This is the structure of a robot tool changer's wrist half, 200 a year, carrying 500 kg at 2 g, 2,700 N m, a torque of 2,500 N m and air at up to 7 bar. Measured in mm from the mating face and axis, it takes an insert 183.94 across, seated 11.3 deep with twelve M10 screws on a 134 circle; a piston for a 100 bore, with a 95 × 3 O-ring, whose cylinder ends at 35; a cover 141.94 across behind that, with six M5 on 128; and an ISO 9409-1-160-6-M10 wrist at 40. Three 17 mm pins stand on a 216.6 circle at 27.15, 152.85 and 270°, ten air passages on a 220 circle need G1/4 rim ports, and eight modules seat 122 from the axis, 16.3 and 38° either side of 0 and 180°, on tenons 21 × 10 centred 20.1 deep. Lock and unlock air need G1/8 rim ports 27 deep, at 282.5 and 257.5°. A piston sensor 8 across goes in 27 deep from a flat at 90°, 120 from the axis, until its tip is 53 from the axis. An optional presence sensor sits in the face at 282.5°, and M5 teaching tips at 90, 207.15 and 332.85° on the pins' circle.

Everything here hangs on the wrist, so the body is 7075-T6, turned from both sides, then drilled and indexed round its rim. At 200 a year that needs no casting pattern.

The face outside a 216 mm circle stands 0.3 mm proud, so the halves seat on the rim, the widest base against the moment. The cylinder is bored straight into the body. Its rear mouth opens at 20° to 102 mm, wider than the seal's free 101 mm, so the seal goes in without being cut.

The torque puts 2,500 / (3 × 0.1083) = 7.7 kN on each pin. Seats 10 mm deep bear over 8.4 mm, between their chamfer and the pin's lead-in, so the mean pressure in the aluminium is 7,700 / (17 × 8.4) = 54 MPa. The load acts 1.3 mm above the face, 6.3 mm from the middle of that length, and tilting of the pin adds up to 6 × 7,700 × 6.3 / (17 × 8.4²) = 243 MPa at the mouth. That makes about 300 MPa, under the 460 MPa or so at which 7075-T6 this thick yields. The module pockets are 21.1 × 10.2 mm, a close fit across the tenon, with room below for the screws to draw it up to the roof. Most open edges are broken by 0.3 mm.

CAD program (FreeCAD, mm):

```python
"""Robot body."""

import math
import FreeCAD as App
import Part
from FreeCAD import Vector


class Thread:
    def __init__(self, d, pitch, core):
        self.d, self.pitch, self.core = d, pitch, core


M3, M4, M5, M6 = Thread(3, 0.5, 2.5), Thread(4, 0.7, 3.3), Thread(5, 0.8, 4.2), Thread(6, 1, 5)
M10 = Thread(10, 1.5, 8.5)
G1_8 = Thread(9.73, 0.907, 8.8)
G1_4 = Thread(13.16, 1.337, 11.8)
CLEAR = {M6: 6.6, M10: 11}
DRILL_ANGLE = 118
EDGE = 0.3  # the break on most open edges
BODY_R, BODY_H, FLAT_Y = 124, 40, 120
LAND_R, RELIEF = 108, 0.3  # the halves bear on the rim outside LAND_R
RECESS_R = 92
LEAD_IN = 0.5
FLANGE_R = 80
FLANGE_ANGLES = range(0, 360, 60)
DOWEL_DEPTH = 8
DOWEL_ANGLE = 270
DOWEL_TIGHT_D, DOWEL_DRILL, DOWEL_DRILLED = 9.98, 9.8, 8.6  # the robot half keeps its dowel
AIR_R, AIR_Z, AIR_SPOT_D = 110, -20, 15
AIR_ANGLES = (0, 54.5, 66, 114, 125.5, 180, 234.5, 246, 294, 305.5)
PORT_TAP = 11
PORT_DEPTH = 14
PLUG_TAP = 10.5
PLUG_SEAT_D = 14
PLUG_SEAT_H = 0.7
PIN_R, PIN_ANGLES = 108.3, (27.15, 152.85, 270)
TEACH_ANGLES, TEACH_TAP, TEACH_SPOT_D = (90, 207.15, 332.85), 8, 9  # threads for the teaching tips
SEAT_U, SEAT_ANGLES = 122, (16.3, 38, 142, 163.7, 196.3, 218, 322, 343.7)
TENON_H = 10
TENON_Z = -20
SOCKET_W, SOCKET_H, SOCKET_DEPTH, SOCKET_R = 21.1, 10.2, 11, 2.7  # the tenon's pocket
MODULE_DROP = 0.1  # modules stay this far behind the mating face
SOCKET_ROOF = TENON_Z + TENON_H / 2 - MODULE_DROP
TENON_SCREWS = [(-6.5, y) for y in (-6.4, 6.4)]
TENON_BORE_D, TENON_BORE_DEPTH, TENON_HOLE = 6.5, 7.5, 3.2  # ISO 273 fine: a module stays within 0.1 of its seat
INSERT_BACK = -11.3
CYLINDER_R, CYLINDER_END = 50, -35
CYLINDER_LEAD, SEAL_LEAD_ANGLE = 2.7, 20  # the mouth is 1 wider than the piston's O-ring
COVER_R = 71
COVER_SCREW_R = 64
COVER_SCREW_TAP = 9.5
FACE_GROOVE_R, FACE_GROOVE_W, FACE_GROOVE_H = 58, 2.8, 1.5  # for 114 x 2 O-rings
INSERT_SCREW_R, INSERT_SCREW_ANGLES, INSERT_SCREW_TAP = 67, range(15, 360, 30), 17  # thread depth
UNLOCK_ANGLE, LOCK_ANGLE, LOCK_PORT_Z = 257.5, 282.5, -27
LOCK_PORT_TAP, LOCK_PORT_DEPTH = 8, 10
GALLERY_D, GALLERY_START_R = 4.5, 114.5  # from each lock port, between two screws, to its feed hole
FEED_X, FEED_Y, FEED_D = 3.5, -53.6, 3
PORT_SEAL_D = 13
PORT_SEAT_DEPTH = 5.3
PORT_FOOT_D, PORT_FOOT_H = 14.4, 1.5  # the undercut that keeps a seal from blowing out
PIN_SEAT_DEPTH, PIN_SCREW_Z, PIN_SCREW_BORE = 10, -26, 11
PIN_SCREW_X = -2  # the screw stands off the pin's axis and clocks it; the pin is pressed in over a stud in its place
PIN_SCREW_R = PIN_R + PIN_SCREW_X
SENSOR_Z, SENSOR_D, SENSOR_TIP_U, SENSOR_HEAD_D, SENSOR_HEAD_L = -27, 8, 53, 12, 10
SENSOR_SCREW_U = 116.5
SENSOR_SCREW_BORE = 4.2
SENSOR_SCREW_SINK = 12
NOTCH_U, NOTCH_L, NOTCH_W, NOTCH_DEPTH, NOTCH_R = 103.5, 24, 14, 6, 2.2  # seat of the optional presence sensor, open to the rim
NOTCH_SCREW_U, NOTCH_TAP = 118.5, 5
PIN_D = 17
SEAT_CHAMFER = 0.8
MODULE_W = 45


def polar(r, angle):
    return r * math.cos(math.radians(angle)), r * math.sin(math.radians(angle))


def pos(x, y, z=0):
    return App.Placement(Vector(x, y, z), App.Rotation())


def turn(angle):
    return App.Placement(Vector(0, 0, 0), App.Rotation(Vector(0, 0, 1), angle))


def circle_of(r, angles, z=0):
    return [pos(*polar(r, a), z) for a in angles]


def rounded(length, width, radius, depth):
    """The room of a pocket along -z with rounded corners."""
    box = Part.makeBox(length, width, depth, Vector(-length / 2, -width / 2, -depth))
    corners = [e for e in box.Edges if abs(e.CenterOfMass.z + depth / 2) < 1e-4]
    return box.makeFillet(radius, corners)


def turned(points):
    """A closed outline of (radius, height) points, revolved about Z."""
    corners = [Vector(r, 0, z) for r, z in points]
    face = Part.Face(Part.makePolygon(corners + corners[:1]))
    return face.revolve(Vector(0, 0, 0), Vector(0, 0, 1), 360)


def point_of(d):
    return d / 2 / math.tan(math.radians(DRILL_ANGLE / 2))


def bore(*steps, point=False):
    """The room of a hole along -z, by steps of (diameter, depth)."""
    points, top = [(0, 0)], 0
    for d, depth in steps:
        points += [(d / 2, -top), (d / 2, -depth)]
        top = depth
    return turned([*points, (0, -top - point * point_of(d))])


def mouth(d):
    """The room that breaks the edge of a hole."""
    return turned([(0, 0), (d / 2 + EDGE, 0), (d / 2, -EDGE), (0, -EDGE)])


def drilled_for(thread, depth):
    """How deep the tap drill goes for a blind thread."""
    return round(depth + max(1.5, 1.6 * thread.pitch), 1)


def tapped(thread, depth, drilled=None):
    return bore((thread.d, depth), (thread.core, drilled or drilled_for(thread, depth)), point=True)


def sunk(head, d, depth):
    """A 90 degree countersink over a hole of the given depth."""
    return turned([(0, 1), (head / 2, 1), (head / 2, 0), (d / 2, (d - head) / 2), (d / 2, -depth), (0, -depth)])


def drill(body, room, *places):
    return body.cut([room.transformed(p.toMatrix()) for p in places])


def from_behind(places):
    flip = App.Placement(Vector(0, 0, 0), App.Rotation(Vector(1, 0, 0), 180))
    return [p * flip for p in places]


def on_rim(angle, u, z):
    """A frame on the rim whose z points outward and whose y is the half's axis."""
    return turn(angle) * App.Placement(Vector(u, 0, z), App.Rotation(Vector(1, 1, 1), 120))


def on_seat(angle):
    return turn(angle) * pos(SEAT_U, 0, -MODULE_DROP)


BODY_OUTSIDE = [(LAND_R - RELIEF, -RELIEF), (LAND_R, 0), (BODY_R, 0), (BODY_R, -BODY_H)]
ROBOT_FRONT = [(RECESS_R + LEAD_IN, -RELIEF), (RECESS_R, -RELIEF - LEAD_IN), (RECESS_R, INSERT_BACK),
               (CYLINDER_R + LEAD_IN, INSERT_BACK), (CYLINDER_R, INSERT_BACK - LEAD_IN)]
ROBOT_REAR = [(COVER_R + LEAD_IN, -BODY_H), (COVER_R, LEAD_IN - BODY_H), (COVER_R, CYLINDER_END),
              (CYLINDER_R + CYLINDER_LEAD * math.tan(math.radians(SEAL_LEAD_ANGLE)), CYLINDER_END),
              (CYLINDER_R, CYLINDER_END + CYLINDER_LEAD)]
SEAT_SCREW_POINTS = [on_seat(a).multVec(Vector(x, y, 0)) for a in SEAT_ANGLES for x, y in TENON_SCREWS]
SEAT_SCREWS = [pos(p.x, p.y) for p in SEAT_SCREW_POINTS]


def gallery(angle):
    """Where a lock port's gallery starts, and the feed hole that it ends under."""
    start = Vector(*polar(GALLERY_START_R, angle), LOCK_PORT_Z)
    return start, Vector(FEED_X if start.x > 0 else -FEED_X, FEED_Y, LOCK_PORT_Z)


def body_blank(front, rear, flange_hole, dowel_d):
    """The turned blank with its flats, module pockets, air passages, teaching threads and flange pattern."""
    # The seam lies at the flat, which cuts it off the rim.
    body = turned(BODY_OUTSIDE + rear + front[::-1]).rotated(Vector(0, 0, 0), Vector(0, 0, 1), 90)
    flat = Part.makeBox(2 * MODULE_W, 2 * BODY_H, 10, Vector(-MODULE_W, -BODY_H, 0))
    body = drill(body, flat, on_rim(90, FLAT_Y, -BODY_H / 2), *[on_rim(a, SEAT_U, -BODY_H / 2) for a in SEAT_ANGLES])
    rim = [e for e in body.Edges
           if math.hypot(e.CenterOfMass.x, e.CenterOfMass.y) > LAND_R
           and abs(abs(e.CenterOfMass.z + BODY_H / 2) - BODY_H / 2) < 1e-4]
    body = body.makeChamfer(EDGE, rim)
    body = drill(body, rounded(SOCKET_W, SOCKET_H, SOCKET_R, SOCKET_DEPTH),
                 *[on_rim(a, SEAT_U, SOCKET_ROOF - SOCKET_H / 2) for a in SEAT_ANGLES])
    body = drill(body, bore((TENON_BORE_D, TENON_BORE_DEPTH), (TENON_HOLE, -TENON_Z)), *SEAT_SCREWS)
    body = drill(body, bore((AIR_SPOT_D, RELIEF), (G1_8.core, BODY_H)), *circle_of(AIR_R, AIR_ANGLES))
    body = drill(body, bore((PLUG_SEAT_D, PLUG_SEAT_H), (G1_8.d, PLUG_TAP)), *from_behind(circle_of(AIR_R, AIR_ANGLES, -BODY_H)))
    body = drill(body, tapped(G1_4, PORT_TAP, PORT_DEPTH), *[on_rim(a, BODY_R, AIR_Z) for a in AIR_ANGLES])
    body = drill(body, bore((TEACH_SPOT_D, RELIEF)), *circle_of(PIN_R, TEACH_ANGLES))
    body = drill(body, tapped(M5, TEACH_TAP), *circle_of(PIN_R, TEACH_ANGLES))
    body = drill(body, bore((flange_hole, BODY_H)), *circle_of(FLANGE_R, FLANGE_ANGLES))
    body = drill(body, bore((dowel_d, DOWEL_DEPTH), (DOWEL_DRILL, DOWEL_DRILLED)), *from_behind(circle_of(FLANGE_R, [DOWEL_ANGLE], -BODY_H)))
    body = drill(body, mouth(TENON_BORE_D), *SEAT_SCREWS)
    body = drill(body, mouth(AIR_SPOT_D), *circle_of(AIR_R, AIR_ANGLES))
    body = drill(body, mouth(TEACH_SPOT_D), *circle_of(PIN_R, TEACH_ANGLES))
    body = drill(body, mouth(M5.d), *circle_of(PIN_R, TEACH_ANGLES, -RELIEF))
    body = drill(body, mouth(PLUG_SEAT_D), *from_behind(circle_of(AIR_R, AIR_ANGLES, -BODY_H)))
    body = drill(body, mouth(G1_8.d), *from_behind(circle_of(AIR_R, AIR_ANGLES, PLUG_SEAT_H - BODY_H)))
    body = drill(body, mouth(flange_hole), *from_behind(circle_of(FLANGE_R, FLANGE_ANGLES, -BODY_H)))
    body = drill(body, mouth(dowel_d), *from_behind(circle_of(FLANGE_R, [DOWEL_ANGLE], -BODY_H)))
    return body


body = body_blank(ROBOT_FRONT, ROBOT_REAR, CLEAR[M10], DOWEL_TIGHT_D)
body = drill(body, bore((PORT_SEAL_D, PORT_SEAT_DEPTH - PORT_FOOT_H), (PORT_FOOT_D, PORT_SEAT_DEPTH)), *circle_of(AIR_R, AIR_ANGLES))
body = drill(body, sunk(PIN_D + 2 * SEAT_CHAMFER, PIN_D, PIN_SEAT_DEPTH), *circle_of(PIN_R, PIN_ANGLES))
body = drill(body, bore((CLEAR[M6], BODY_H)), *circle_of(PIN_SCREW_R, PIN_ANGLES))
body = drill(body, bore((PIN_SCREW_BORE, BODY_H + PIN_SCREW_Z)), *from_behind(circle_of(PIN_SCREW_R, PIN_ANGLES, -BODY_H)))
body = drill(body, tapped(M10, INSERT_SCREW_TAP), *circle_of(INSERT_SCREW_R, INSERT_SCREW_ANGLES, INSERT_BACK))
body = drill(body, tapped(M5, COVER_SCREW_TAP), *from_behind(circle_of(COVER_SCREW_R, FLANGE_ANGLES, CYLINDER_END)))
# Each end of the cylinder has a seal groove, and a feed hole that a gallery joins to its port.
groove_inner, groove_outer = FACE_GROOVE_R - FACE_GROOVE_W / 2, FACE_GROOVE_R + FACE_GROOVE_W / 2
groove = turned([(groove_inner, 0), (groove_outer, 0), (groove_outer, -FACE_GROOVE_H), (groove_inner, -FACE_GROOVE_H)])
for angle, z, inward in ((UNLOCK_ANGLE, INSERT_BACK, -1), (LOCK_ANGLE, CYLINDER_END, 1)):
    start, end = gallery(angle)
    facing = App.Rotation(Vector(1, 0, 0), 180 if inward > 0 else 0)
    body = drill(body, groove, App.Placement(Vector(0, 0, z), facing))
    body = drill(body, bore((FEED_D, abs(z - LOCK_PORT_Z)), point=True), App.Placement(Vector(end.x, end.y, z), facing))
    body = drill(body, tapped(G1_8, LOCK_PORT_TAP, LOCK_PORT_DEPTH), on_rim(angle, BODY_R, LOCK_PORT_Z))
    body = drill(body, bore((GALLERY_D, (end - start).Length), point=True),
                 App.Placement(start, App.Rotation(Vector(0, 0, 1), start - end)))
# The piston sensor goes in from the flat, and a set screw holds it from the face.
body = drill(body, bore((SENSOR_HEAD_D + 0.2, SENSOR_HEAD_L), (SENSOR_D + 0.2, FLAT_Y - SENSOR_TIP_U + 0.5)), on_rim(90, FLAT_Y, SENSOR_Z))
body = drill(body, bore((SENSOR_SCREW_BORE, SENSOR_SCREW_SINK), (M4.d, -SENSOR_Z)), pos(0, SENSOR_SCREW_U))
notch = turn(LOCK_ANGLE)
middle = notch * pos(NOTCH_U + NOTCH_L / 2, 0)
body = drill(body, rounded(NOTCH_L, NOTCH_W, NOTCH_R, NOTCH_DEPTH), middle)
flare = rounded(NOTCH_L + 2, NOTCH_W + 2, NOTCH_R + 1, 2)
flare = flare.makeChamfer(1, [e for e in flare.Edges if abs(e.CenterOfMass.z + 2) < 1e-4])
body = drill(body, flare, middle * pos(0, 0, 2 - LEAD_IN))
body = drill(body, tapped(M3, NOTCH_TAP), notch * pos(NOTCH_SCREW_U, 0, -NOTCH_DEPTH))
body = drill(body, mouth(PORT_SEAL_D), *circle_of(AIR_R, AIR_ANGLES, -RELIEF))
body = drill(body, mouth(PIN_SCREW_BORE), *from_behind(circle_of(PIN_SCREW_R, PIN_ANGLES, -BODY_H)))
body = drill(body, mouth(SENSOR_HEAD_D + 0.2), on_rim(90, FLAT_Y, SENSOR_Z))
body = drill(body, mouth(SENSOR_SCREW_BORE), pos(0, SENSOR_SCREW_U))

result = body.removeSplitter()
Part.show(result)
```
